This is the rear shell of a toy robot's right upper arm, which a child swings sideways by hand. Datum: the swing axis, along z (forward); x to the robot's left, y up; mm.

The shoulder barrel stays still: 34.6 across, ends at z = ±16.1, bore 16.5. Its neck, 27.4 high in y and 30.6 deep in z, runs to the body on the +x side. Near its rear end a sprung ring, z = −9.8 to −14.1, has a nose 7.45 from the axis that should click every 7.5 degrees, at about 0.12 N m. The barrel's rear face has a recess for a stop, 2 deep, out to radius 13.1, from 138 to 222 degrees (counter-clockwise from +x, seen from the front). The arm hangs at 0 and must stop after swinging outwards by 52.5.

The front shell meets this one at z = 0. Its screw bosses, 5.2 across for 2.6 screws from behind, end at (0, 0, 18) and (0, −27.5, 8). At y = −38.7 an elbow peg passes down, 8 wide in x and 13 in z, with a T head 2 thick above. A trim cap has 2.6 pegs at (±8.5, 8.5). Yearly need: 100,000.

The shell is half of a fork: a cheek behind the barrel and a hollow limb below it. Injection moulded in ABS, 1.6 mm thick, or 1.2 where the upper part of the limb is sunk by 0.4, it draws along z, and so do the post, lug and screw tubes.

A 16 mm post enters the barrel's bore. Its 48 flutes, 0.4 mm deep, give the 7.5 degree clicks, and its tip is tapered so that it slides through the ring. A tube inside the post runs forward to the front shell's boss, and the pivot screw in its end draws both shells together.

The stop is a lug on the post that covers 190.5 to 222 degrees. The recess is 84 degrees wide and the lug 31.5, which leaves the 52.5 asked for. The lug is cored against a sink mark in the dome over it. The core runs right up to the inside of the dome, at about z = −29.7, and leaves only the dome's own 1.6 mm wall there; if it stopped at z = −28.5, 2.9 mm of plastic would stand over it. The lug's walls, up to 1.9 mm thick where about 1 would leave no mark, will still show beside the trim cap, so the cap must reach 14 mm from the axis over the lug to hide them.

The dome's rim stands at z = −23, clear of the barrel. At the lower end a notch with 0.1 mm of play a side holds the elbow peg, whose head bears on the end wall. The pivot locates the two shells; the lower screw's nest is a slot.

The model, in build123d:

```python
"""Right upper arm back."""

import math
from bisect import bisect
from functools import cache
from itertools import accumulate
from build123d import *

SPREAD = 52.5
WALL = 1.6
DRAFT = 1
RIB_DRAFT = 0.75
PLAY = 0.1  # a side, where a piece is trapped
SKIN = 0.4
PEG = 2.6
PILOT, PILOT_DEEP, BOSS, CLEAR = 2.15, 7.5, 5.2, 2.8  # pilots at their mouths
WELL, TUBE, WELL_FLOOR, NEST = 5.3, 7.4, 2, 0.8
PATTERN_PLAY = 0.4  # more room at all screws of a pattern but the one that locates, since two mouldings shrink unlike between them
STUB_D = 13
STUB_FLATS = 8
BARREL_R = 17.3
BARREL_HALF = 16.1
FORK = 16.5  # inner faces of a limb's fork
POST_D, POST_END, POST_LEAD, PIVOT_MEET = 16, 9.5, (1.5, 0.7), 18  # the lead-in's length and depth
FLUTES, FLUTE_DEEP, STOP_NOTCH, STOP_R = 48, 0.4, 42, 12.8
DETENT = (17.3, 20.4, 4.3)
DETENT_Z = 9.8
SHOULDER_DOMES = {1: (17.8, 13.5, FORK), -1: (17.8, 9.5, 23)}  # in front and behind: radius, height, rim; the rear ones stand off their barrels
THROAT, THROAT_TOP, THROAT_KNEE = [(-13.2, -8, 0), (-12.6, -20, 9), (-6, -27, 6), (6, -27, 6), (12.6, -20, 9), (13.2, -8, 0)], 19.8, -17  # where a dome flows into its limb
CAP_PEGS = [(-8.5, 8.5), (8.5, 8.5)]
UPPER = ((-14, -15.5, 15.5, 19.3, 19.3, 4.5), (-26, -15, 15, 19, 19, 4.5), (-38.7, -14, 14, 18, 18, 4.5))
UPPER_ENDS, UPPER_SCREW = ((2, "flat"), (2, "flat")), (0, -27.5, 8)
CHEVRON = [(0, -35), (8.5, -30), (8.5, -27.3), (0, -31.5)]
SLEEVE = [(0, -33.2), (8, -28.9), (11.5, -24), (30, -24), (30, 0)]  # above this line the arm is slimmer
SUB = Mode.SUBTRACT


def lean(length, draft):
    return abs(length) * math.tan(math.radians(draft))


def polar(r, angle):
    return r * math.cos(math.radians(angle)), r * math.sin(math.radians(angle))


def both(half):
    """A whole outline from its right half."""
    return [*half, *((-p[0], *p[1:]) for p in half[::-1] if p[0])]


def outline(points, z=0, inset=0, smooth=False):
    """A closed wire through corners (x, y, radius), or a smooth one, moved in by inset."""
    spots = [Vector(p[0], p[1], z) for p in points]
    turn = math.copysign(1, sum(a.cross(b).Z for a, b in zip(spots, spots[1:] + spots[:1])))
    corners = []
    for k, p in enumerate(points):
        a, b = (spots[k] - spots[k - 1]).normalized(), (spots[(k + 1) % len(spots)] - spots[k]).normalized()
        spot = spots[k] + Vector(0, 0, turn).cross(a + b) * (inset / ((a + b).length if smooth else 1 + a.dot(b)))
        r = max(p[2] - inset * turn * math.copysign(1, a.cross(b).Z), 0.1) if len(p) > 2 and p[2] else 0
        reach = r * math.tan(math.radians(a.get_angle(b) / 2))
        corners.append((spot - a * reach, spot + (b - a).normalized() * (math.hypot(r, reach) - r), spot + b * reach) if r else (spot,))
    if smooth:
        steps = accumulate((b - a).length ** 0.7 for a, b in zip(spots, spots[1:] + spots[:1]))
        return Wire([Edge.make_spline([c[0] for c in corners], periodic=True, parameters=[0, *steps])])
    edges = []
    for here, after in zip(corners, corners[1:] + corners[:1]):
        edges += [Edge.make_three_point_arc(*here)] if len(here) == 3 else []
        edges.append(Edge.make_line(here[-1], after[0]))
    return Wire(edges)


def prism(points, z0, z1, draft=DRAFT, inset=0, smooth=False):
    """An outline drawn from z0 to z1. It narrows on the way by its draft, or widens if that is negative."""
    return Solid.make_loft([outline(points, z0, inset, smooth), outline(points, z1, inset + lean(z1 - z0, draft), smooth)], ruled=True)


def tiers(*levels):
    """Straight flanks from one outline to the next, each (points, z) or (points, z, inset)."""
    return Solid.make_loft([outline(*level) for level in levels], ruled=True)


def oblong(x0, x1, y0, y1, r=0):
    return [(x0, y0, r), (x1, y0, r), (x1, y1, r), (x0, y1, r)]


def slab(x0, x1, y0, y1, z0, z1, draft=DRAFT, r=0, inset=0):
    return prism(oblong(x0, x1, y0, y1, r), z0, z1, draft, inset)


def rod(d, z0, z1, at=(0, 0), draft=RIB_DRAFT):
    """A round boss or pin, d across at z0."""
    start = Plane((*at, z0), x_dir=(0.8, 0.6, 0), z_dir=(0, 0, z1 - z0))
    return Solid.make_cone(d / 2, d / 2 - lean(z1 - z0, draft), abs(z1 - z0), start) if draft else Solid.make_cylinder(d / 2, abs(z1 - z0), start)


def dome(r, high, base, inset=0, side=1, past=1):
    """A cushion dome on a short drafted rim; a hollow (inset) runs out past its base."""
    r, top, rim, edge = r - inset, base + high - inset, base + 2, 0.55 * high - inset
    with BuildPart() as cushion:
        with BuildSketch(Plane.XZ):
            with BuildLine():
                low = base - (past if inset > 0 else 0)
                Polyline((0, side * top), (0, side * low), (r + lean(low - rim, 2), side * low), (r, side * rim))
                Bezier((r, side * rim), (r - lean(edge, 2), side * (rim + edge)), (0.52 * r, side * top), (0, side * top))
            make_face()
        revolve(axis=Axis.Z)
    return Rot(0, 0, 90) * cushion.part.solid()


def hull_section(y, x0, x1, back, front, n, side, past, slope, fall):
    """The outline across a limb at height y. n is 2 for an ellipse and 6 for nearly a square; both halves lean in from the seam, and fall drafts an end."""
    x, half, base, edges = (x0 + x1) / 2, (x1 - x0) / 2, -side * past, []
    for way, depth in ((1, front), (-1, back)):
        if side == -way:
            edges.append(Edge.make_line((x1, y, base), (x0, y, base)))
            continue
        high = way * depth - base
        tilt = min(slope * abs(high), 0.6 * half)
        turns = [k * math.pi / 240 for k in range(241)]
        rise = [math.sin(t) ** (2 / n) if 0 < k < 240 else 0 for k, t in enumerate(turns)]
        fine = [(x + (half - tilt * r) * math.copysign(abs(math.cos(t)) ** (2 / n), math.cos(t)), y, base + high * r) for t, r in zip(turns, rise)]
        run = [0, *accumulate(map(math.dist, fine, fine[1:]))]
        spots = [(bisect(run, s := run[-1] * k / 14) - 1, s) for k in range(1, 14)]
        points = [fine[0], *(tuple(a + (b - a) * (s - run[i]) / (run[i + 1] - run[i]) for a, b in zip(fine[i], fine[i + 1])) for i, s in spots), fine[-1]]
        ends = [Vector(-tilt, 0, sign * high).normalized() * (run[-1] / 14) for sign in (1, -1)]
        edges.append(Edge.make_spline([Vector(p) for p in points], ends, parameters=list(range(15)), scale=False))
    return Wire(edges).rotate(Axis((0, y, 0), (1, 0, 0)), side * fall)


def closed_end(row, depth, how):
    """Rows that close an end over depth: "flat" with an edge of that radius, or "round" as seen from the front."""
    y, x0, x1, back, front, n = row
    x, rows = (x0 + x1) / 2, []
    for f in (0.12, 0.2, 0.3, 0.4, 0.5, 0.6, 0.7, 0.8, 0.87, 0.93, 0.97, 1):
        wide, deep, edge = (1, 1, abs(depth) * (1 - f)) if how == "flat" else (f, 1 - 0.53 * (1 - f), 0)
        rows.append((y + depth * (1 - math.sqrt(1 - f * f)), x + (x0 - x) * wide + edge, x + (x1 - x) * wide - edge, back * deep - edge, front * deep - edge, n))
    return rows


def evened(rows, count):
    """Rows at even steps, on curves that pass through the given ones without overshooting."""
    steps = [math.hypot(b[0] - a[0], max(abs(v - u) for u, v in zip(a[1:5], b[1:5]))) for a, b in zip(rows, rows[1:])]
    rates = [[(v - u) / h for u, v in zip(a, b)] for a, b, h in zip(rows, rows[1:], steps)]
    slopes = [rates[0], *([2 * p * q / (p + q) if p * q > 0 else 0 for p, q in zip(a, b)] for a, b in zip(rates, rates[1:])), rates[-1]]
    out = []
    for i in range(count):
        s, k = i * sum(steps) / (count - 1), 0
        while k < len(steps) - 1 and s > steps[k]:
            s, k = s - steps[k], k + 1
        t, h = s / steps[k], steps[k]
        out.append([(1 + 2 * t) * (1 - t) ** 2 * a + t * (1 - t) ** 2 * h * p + t * t * (3 - 2 * t) * b + t * t * (t - 1) * h * q
                    for a, b, p, q in zip(rows[k], rows[k + 1], slopes[k], slopes[k + 1])])
    return out


@cache
def hull(rows, side, inset=0, ends=(None, None)):
    """A smooth half body (side 1 or -1; 0 is the whole) lofted down through rows. An inset one runs out past the seam and past open ends."""
    def slope(among, k, i):
        a, b = among[max(k - 1, 0)], among[min(k + 1, len(among) - 1)]
        return (b[i] - a[i]) / (b[0] - a[0])

    rows = [(r[0], *(r[i] + inset * math.hypot(1, slope(rows, k, i)) * (1 if i == 1 else -1) for i in range(1, 5)), r[5]) for k, r in enumerate(rows)]
    for way, end in zip((-1, 1), ends):
        first, *rest = rows[::-way]
        first = (first[0] + way * (inset if end else -0.5 * (inset > 0)), *first[1:])
        rows = ((closed_end(first, way * max(end[0] - inset, 1), end[1]) if end else [first]) + rest)[::-way]
    rows = evened(rows, 30 if any(ends) else 14)
    steep = [min(math.hypot(1, max(abs(slope(rows, k, 1)), abs(slope(rows, k, 2)))), 4) for k in range(len(rows))]
    top, low = (RIB_DRAFT if end and end[1] == "flat" else 0 for end in ends)
    falls = [top - (top + low) * (rows[0][0] - r[0]) / (rows[0][0] - rows[-1][0]) for r in rows]
    body = Solid.make_loft([hull_section(*r, side, 0.5, lean(s, 1.5), fall) for r, s, fall in zip(rows, steep, falls)])
    return body & half(side) if side and inset <= 0 else body


FAR = 60  # beyond any shell


def hollow(rooms, fittings, side):
    """Cores a half shell out and leaves its bosses and ribs standing, also where they reach past the seam."""
    for room in rooms:
        near = [f for f in fittings if f.bounding_box(optimal=False).overlaps(room.bounding_box(optimal=False))]
        add(room.cut(*near) if near else room, mode=SUB)
    past = slab(-200, 200, -200, 200, 0, -side * FAR, 0)
    proud = [f & past for f in fittings if min(side * v.Z for v in f.vertices()) < -0.01]
    if proud:
        add(proud)


def screw_posts(spots, side):
    """Screws go in from -z: through a tube in that half, which nests over a boss in the other at (x, y, z)."""
    return [rod(BOSS, z, FAR, (x, y), -RIB_DRAFT) if side > 0 else rod(TUBE, z + NEST, -FAR, (x, y), -RIB_DRAFT) for x, y, z in spots]


def nest(play, along=None):
    """A tube's socket for its boss; a slot if it has a direction."""
    if along is None:
        return rod(WELL + play, 0, 1, draft=0)
    with BuildPart() as slot:
        with BuildSketch():
            SlotOverall(WELL + play, WELL, math.degrees(math.atan2(along[1], along[0])))
        extrude(amount=1)
    return slot.part


def screw_holes(spots, side, on_pivot=False):
    """The first nest locates, unless a limb's pivot does; the next is a slot that points at it, and the others are free."""
    datum = (0, 0) if on_pivot else spots[0]
    for n, (x, y, z) in enumerate(spots, on_pivot):
        if side > 0:
            yield rod(PILOT, z - 1, z + PILOT_DEEP, (x, y))
        else:
            play = PATTERN_PLAY * (n > 0)
            socket = Pos(x, y, z) * nest(play, (x - datum[0], y - datum[1]) if n == 1 else None)
            yield rod(WELL, z - WELL_FLOOR, -FAR, (x, y), -RIB_DRAFT) + rod(CLEAR + play, z + 0.1, z - 3, (x, y), 0) + socket


def drill(*holes):
    add([h for group in holes for h in ([group] if isinstance(group, (Solid, Compound)) else group)], mode=SUB)


def rib(x0, x1, y0, y1, side, tip=0):
    """A rib that runs from its tip, near the seam, into the shell."""
    return slab(min(x0, x1), max(x0, x1), y0, y1, side * tip, side * FAR, -RIB_DRAFT)


def notch(x0, x1, y0, y1, side, deep, draft=RIB_DRAFT):
    """A window that opens from the seam. More draft widens its mouth."""
    return slab(x0, x1, y0, y1, -side * 0.5, side * deep, draft, inset=lean(deep + 0.5, RIB_DRAFT) - lean(deep + 0.5, draft))


def half(side):
    return slab(-200, 200, -200, 200, 0, side * FAR, 0)


def throat(side, rim, rise, inset=0):
    """Where a dome flows into its limb; it ramps up to a dome that stands off. rise shortens it."""
    top, end, ramp = THROAT_TOP - inset - 0.3 * (inset > 0), THROAT[2][1], rim - FORK
    body = prism(THROAT, -side * 0.5 * (inset > 0), side * (top + ramp), 2, inset)
    if ramp:
        body -= Plane.YZ * prism([(end, side * top), (THROAT_KNEE, side * (top + ramp)), (THROAT_KNEE, side * FAR), (end, side * FAR)], -FAR, FAR, 0)
    return Pos(0, rise) * body


def cheek(side, domes, rise=0):
    """One cheek of a limb's fork."""
    return [dome(*domes[side], side=side), throat(side, domes[side][2], rise)]


def cheek_rooms(side, domes, rise=0, draft=RIB_DRAFT):
    """The hollows of a cheek and its throat, and the saddle for the barrel."""
    rim = domes[side][2]
    saddle = rod(2 * BARREL_R + 1.8 + 2 * lean(rim - FORK, RIB_DRAFT), -side, side * rim) + notch(-20, 20, -13.9, 0, side, FORK, draft)
    return [saddle, dome(*domes[side], WALL, side), throat(side, rim, rise, WALL)]


def pivot(side, domes, lug, rings=1):
    """The posts that a barrel turns on: fluted for one detent ring in front or one at each end, with a stop lug and two ribs behind. One screw draws them together."""
    r, high, rim = domes[side]
    top, shoulder = rim + high - 1.3, DETENT_Z + DETENT[2] + 0.2
    post = rod(POST_D, side * shoulder, side * top, draft=-2)
    if side > 0 or rings == 2:
        levels = (POST_END - POST_LEAD[0], 0.06 + POST_LEAD[1]), (POST_END, 0.06), (shoulder, -0.02)
        post += tiers(*(([polar(POST_D / 2 - less - FLUTE_DEEP * (k % 2 == 0), 180 * k / FLUTES) for k in range(2 * FLUTES)], side * z) for z, less in levels))
    if side < 0:
        a, b = lug
        stop = prism([polar(POST_D / 2 - 0.5, a), *(polar(STOP_R, angle) for angle in (a, (a + b) / 2, b)), polar(POST_D / 2 - 0.5, b)], WALL - BARREL_HALF - 0.1, -FAR, -RIB_DRAFT, 0.02)
        stop -= rod(2.4, 1 - BARREL_HALF + WALL, -top, polar(10, (a + b) / 2))  # cored right up to the dome's own wall, to lessen the sink there
        under_dome = dome(r, high, rim, WALL / 2, side, rim - shoulder + 1)
        post += [part & under_dome for part in (stop, rib(-r, r, -0.5, 0.5, side, rim + 0.6))]
    add(post - rod(POST_D - 3.8, side * (POST_END - 2), side * FAR))
    add(rod(BOSS, PIVOT_MEET, top, draft=-RIB_DRAFT) if side > 0 else rod(TUBE, PIVOT_MEET + NEST, -top, draft=-RIB_DRAFT))
    drill(screw_holes([(0, 0, PIVOT_MEET)], side))


side = -1
lug = (180 - STOP_NOTCH + SPREAD, 180 + STOP_NOTCH)

low = UPPER[-1][0]
with BuildPart() as shell:
    add(hull(UPPER, side, 0, UPPER_ENDS))
    drill(prism(both(SLEEVE), -side, side * 30, -RIB_DRAFT) - hull(UPPER, side, SKIN, UPPER_ENDS))
    if side > 0:
        add(hull(UPPER, side, -0.6, UPPER_ENDS) & prism(both(CHEVRON), 10, 30))
    add(cheek(side, SHOULDER_DOMES))
    hollow([hull(UPPER, side, WALL, UPPER_ENDS), *cheek_rooms(side, SHOULDER_DOMES)], screw_posts([UPPER_SCREW], side), side)
    pivot(side, SHOULDER_DOMES, lug, rings=2)
    drill(screw_holes([UPPER_SCREW], side, on_pivot=True), notch(-STUB_FLATS / 2 - PLAY, STUB_FLATS / 2 + PLAY, low - 1, low + 3, side, STUB_D / 2 + PLAY),
          [rod(PEG + 2 * PLAY, side * (FORK + 2), side * FAR, at, 0) for at in CAP_PEGS])

result = shell.part
```
